- Holds a compass lid shut until a pin pushes it inward; 20,000 a year.
- Datum: the case's axis and underside; the pin is at 180 degrees.
- Groove for it: wall radius 21.1 mm, heights 4.7 to 7.7 mm, free from 83 to 190 degrees. Inside it stands a fixed bowl of 18.15 mm radius.
- Pin: 0.9 mm nose at height 6.4 mm, which relies on this part to return it. Its head's face is at 20.5 mm radius and moves in 1.0 mm.
- The way up: a slot 5.5 mm wide near 172 degrees, radius 18.35 to 20.85 mm, open outward above 8.5 mm.
- Lid's tooth when shut: inner radius 21.15 mm, top at 9.1 mm, bevelled below; it pulls up with 0.6 N.
- Push wanted: 3 to 12 N throughout.
- Damp air; no iron or steel.

Phosphor bronze gives a spring that leaves the compass alone. I stamp and form it from 0.7 mm strip, 2.8 mm high, in three straight runs: a foot in the groove, a middle that bears on the bowl, and an end whose 2 by 1 mm slot rides on the pin's nose and so sets the hook's height.

The hook is 4.5 mm wide and bent at 1.4 mm inside radius, two thicknesses. In the case its tip reaches 21.5 mm radius, 0.35 mm over the tooth, and is bevelled so that the closing lid pushes it aside.

The pin acts 14 mm from the bearing on the bowl. A spring made to the shape that it takes in the case, just touching groove, bowl and pin, has no preload: at an estimated 3.3 N per mm the push starts at nothing and reaches only 3.3 N at full stroke, short of the 3 N wanted throughout, and nothing holds the hook out over the tooth.

So the program draws the free shape, with the end turned 5 degrees outward; where the pin's head bears, it stands 1 mm further out. The turn is centred between the bowl and the second bend, so that the pin brings the hook back square to its place. The push then starts at 1 × 3.3 = 3.3 N and ends at 2 × 3.3 = 6.6 N, where the stress is 6.6 × 14 / 0.229 = 404 MPa; strip of spring temper yields at about 550 MPa. Both forces are to be tested.

CAD program (CadQuery, mm):

```python
"""Catch spring, in its free shape."""

from math import cos, radians, sin, tan
import cadquery as cq

CASE_R = 22.5
LEDGE_Z = 8.5
SLOT_ANGLE = 172
LIP_H = 0.6
PENDANT_Z = 6.4
CATCH_T, CATCH_W, CATCH_TOP, CATCH_BEND_R = 0.7, 2.8, 7.6, 6
CATCH_FOOT, FOOT_R, FOOT_L, CATCH_FULCRUM = 93, 21, 1.9, 131
CATCH_R, CATCH_END, CATCH_SLOT, CATCH_SLOT_AT = 20.15, 4.5, (2, 1), 2.5
HOOK_W, HOOK_R, HOOK_Z, HOOK_BEVEL = 4.5, 21.5, LEDGE_Z + LIP_H + 0.2, 60
SPRING_BEND = 2  # inside radius of the hook's bend, in thicknesses
BOWL_R = 18.15
# preload: the free end is turned outward about this point of the middle run, and stands 1 mm further out at the pin
OPEN_R, OPEN_ANGLE, OPEN_TURN = 19, 146, 5


def radial(r, angle, z=0):
    return cq.Vector(r * cos(radians(angle)), r * sin(radians(angle)), z)


def knee(r, angle, next_r, next_angle):
    """Where two straight runs meet; each passes the axis at a distance r, square to its angle."""
    turn = radians(next_angle - angle)
    return radial(r, angle) + radial((next_r - r * cos(turn)) / sin(turn), angle + 90)


def catch_side(out):
    """Corners of one side of the strip, at a distance out from its middle line."""
    foot = FOOT_R - CATCH_T / 2 + out, CATCH_FOOT
    middle = BOWL_R + CATCH_T / 2 + out, CATCH_FULCRUM
    flat = CATCH_R - CATCH_T / 2 + out, SLOT_ANGLE - OPEN_TURN
    # where the turn takes the axis that the end is drawn about
    axis = radial(OPEN_R, OPEN_ANGLE) - radial(OPEN_R, OPEN_ANGLE - OPEN_TURN)
    return [
        radial(*foot) - radial(FOOT_L, CATCH_FOOT + 90),
        knee(*foot, *middle),
        knee(*middle, flat[0] + axis.dot(radial(1, flat[1])), flat[1]),
        axis + radial(*flat) + radial(CATCH_END, flat[1] + 90),
    ]


# a strip on edge, bent at its two knees
inner, outer = catch_side(-CATCH_T / 2), catch_side(CATCH_T / 2)
leaf = (
    cq.Workplane("XY", origin=(0, 0, CATCH_TOP))
    .polyline(inner + outer[::-1])
    .close()
    .extrude(-CATCH_W)
)
for side, bend_r in (
    (inner, CATCH_BEND_R - CATCH_T / 2),
    (outer, CATCH_BEND_R + CATCH_T / 2),
):
    for corner in side[1:3]:
        middle_of_edge = (corner.x, corner.y, CATCH_TOP - CATCH_W / 2)
        leaf = leaf.edges(cq.selectors.NearestToPointSelector(middle_of_edge)).fillet(bend_r)

# a finger that rises from the strip's top and bends outward into the hook
stem_top = HOOK_Z - SPRING_BEND * CATCH_T
bend_x = CATCH_R + SPRING_BEND * CATCH_T
hook = (
    cq.Workplane(cq.Plane((0, 0, 0), radial(1, SLOT_ANGLE), radial(1, SLOT_ANGLE - 90)))
    .moveTo(CATCH_R - CATCH_T, CATCH_TOP)
    .lineTo(CATCH_R - CATCH_T, stem_top)
    .tangentArcPoint((bend_x, HOOK_Z + CATCH_T), relative=False)
    .lineTo(bend_x + CATCH_T, HOOK_Z + CATCH_T)
    .lineTo(bend_x + CATCH_T, HOOK_Z)
    .lineTo(bend_x, HOOK_Z)
    .tangentArcPoint((CATCH_R, stem_top), relative=False)
    .lineTo(CATCH_R, CATCH_TOP)
    .close()
    .extrude(HOOK_W / 2, both=True)
)

# the hook's tip follows the curve of the lid's wall, and is bevelled to lead the lip in
lean = HOOK_Z / tan(radians(HOOK_BEVEL))
bevel = cq.Workplane(obj=cq.Solid.makeCone(HOOK_R + lean, HOOK_R - lean, 2 * HOOK_Z))

# the slot rides on the push pin's nose, which sets the hook's height
slot = (
    cq.Workplane(cq.Plane((0, 0, 0), radial(1, SLOT_ANGLE + 90), radial(1, SLOT_ANGLE)))
    .center(CATCH_SLOT_AT, PENDANT_Z)
    .slot2D(*CATCH_SLOT)
    .extrude(CASE_R)
)

# hook and slot are drawn as they sit in the case, and turn outward with the end
opened = radial(OPEN_R, OPEN_ANGLE), radial(OPEN_R, OPEN_ANGLE, 1), -OPEN_TURN
result = leaf.union(hook.intersect(bevel).rotate(*opened)).cut(slot.rotate(*opened))
```
